We need the lower cover for the machine's front right corner, 120 a year. It closes the space between the feeder bay and the machine's side.

Datum: the line where the front and side planes would meet, at the cover's lower edge, 90 mm above the floor. "In" is towards the bay, "back" towards the rear.

The cover above starts at 675.5 up and has the outline to continue: 128 wide, with 28 mm chamfers at both front corners. The side panel starts 57.25 back. A post behind the side plane has M5 threads 44 back, at 170 and 640 up. The bay's rear wall lies 432 back. Through it, M5 threads are reached 80 in, at 200 and 563 up.

Feeder leads cross from the bay into the corner at 396 back and 564 up, through a 40 mm grommet. No screws should show from the front. People knock against it with knees and trolleys.

One bent sheet can make the whole corner: the bay's side wall, the front and a short return on the machine's side. I use 2 mm DC01, laser cut, bent and powder coated. The bends stiffen it against knocks, so it needs no frame of its own.

It is 675 mm high, which leaves a 0.5 mm seam under the upper cover. There are five bends: four of 45 degrees for the two chamfers and one of 90 degrees at the bay's rear wall.

The return on the side is 28.75 mm deep and ends 0.5 mm short of the side panel. Two 5.5 mm holes in it meet the post.

At the rear wall I keep only two tabs, 80 mm high and 60 mm wide, one for each screw. They turn in behind the bay's side wall, so their screws are hidden. A 40 mm hole near the rear edge takes the grommet for the feeder leads.

CAD program (CadQuery, mm):

```python
"""Front right lower corner.

Drawn from the machine's middle at floor level: x to the right, y to the rear, z up.
The brief's datum lies at x = 870, y = -660, z = 90.
"""

import cadquery as cq

SIDES = (-1, 1)
CLEAR = {2: 2.4, 2.5: 2.9, 3: 3.4, 4: 4.5, 5: 5.5, 6: 6.6, 8: 9, 10: 11}  # ISO 273 medium holes
HALF_W = 870
BAY_OUT = 742
CORNER_Y = 660
CHAMFER = 28
SKIRT_Z = 90
SEAM_Z = 765
SHEET = 2
SEAM = 0.5
RECESS_Y = 228  # recess wall in front
WALL_X = 802  # the recess wall runs on into the corner cover
TAB_X, TAB_Z, TAB_H = 790, (290, 653), 80  # hidden screws of the lower covers
GROMMET_Y = 36
GROMMET_Z = 654
GROMMET_D = 40
POST = 50
SILL_L = 1256
POST_Y = (SILL_L - POST) / 2
POST_SCREW_Y = 13
POST_SCREWS = (260, 730)

wall = -RECESS_Y
post_edge = -POST_Y - SEAM / 2

# Bent sheet: a rounded tube, opened at the rear outer corner
cover = (
    cq.Workplane("XY", origin=(0, 0, SKIRT_Z))
    .polyline([
        (HALF_W, wall),
        (BAY_OUT, wall),
        (BAY_OUT, CHAMFER - CORNER_Y),
        (BAY_OUT + CHAMFER, -CORNER_Y),
        (HALF_W - CHAMFER, -CORNER_Y),
        (HALF_W, CHAMFER - CORNER_Y),
    ])
    .close()
    .extrude(SEAM_Z - SKIRT_Z)
    .edges("|Z")
    .fillet(2 * SHEET)
    .faces("|Z")
    .shell(-SHEET)
)
opening = cq.Workplane("XY", origin=(WALL_X, post_edge, SKIRT_Z)).box(
    HALF_W - WALL_X + 1, wall - post_edge + 1, SEAM_Z - SKIRT_Z, centered=False
)
cover = cover.cut(opening)

# Cut the flange that lies on the recess wall back to its two tabs
edges = [SKIRT_Z, *[z + side * TAB_H / 2 for z in TAB_Z for side in SIDES], SEAM_Z]
for z0, z1 in zip(edges[::2], edges[1::2]):
    gap = cq.Workplane("XY", origin=(BAY_OUT, wall - 2 * SHEET - 1, z0)).box(
        HALF_W - BAY_OUT, 2 * SHEET + 1, z1 - z0, centered=False
    )
    cover = cover.cut(gap)

tab_holes = (
    cq.Workplane("XZ", origin=(0, wall, 0))
    .pushPoints([(TAB_X, z) for z in TAB_Z])
    .circle(CLEAR[5] / 2)
    .extrude(SHEET)
)
post_holes = (
    cq.Workplane("YZ", origin=(HALF_W, 0, 0))
    .pushPoints([(-POST_Y - POST_SCREW_Y, z) for z in POST_SCREWS])
    .circle(CLEAR[5] / 2)
    .extrude(-SHEET)
)
grommet_hole = (
    cq.Workplane("YZ", origin=(BAY_OUT, 0, 0))
    .center(wall - GROMMET_Y, GROMMET_Z)
    .circle(GROMMET_D / 2)
    .extrude(SHEET)
)

result = cover.cut(tab_holes).cut(post_holes).cut(grommet_hole)
```
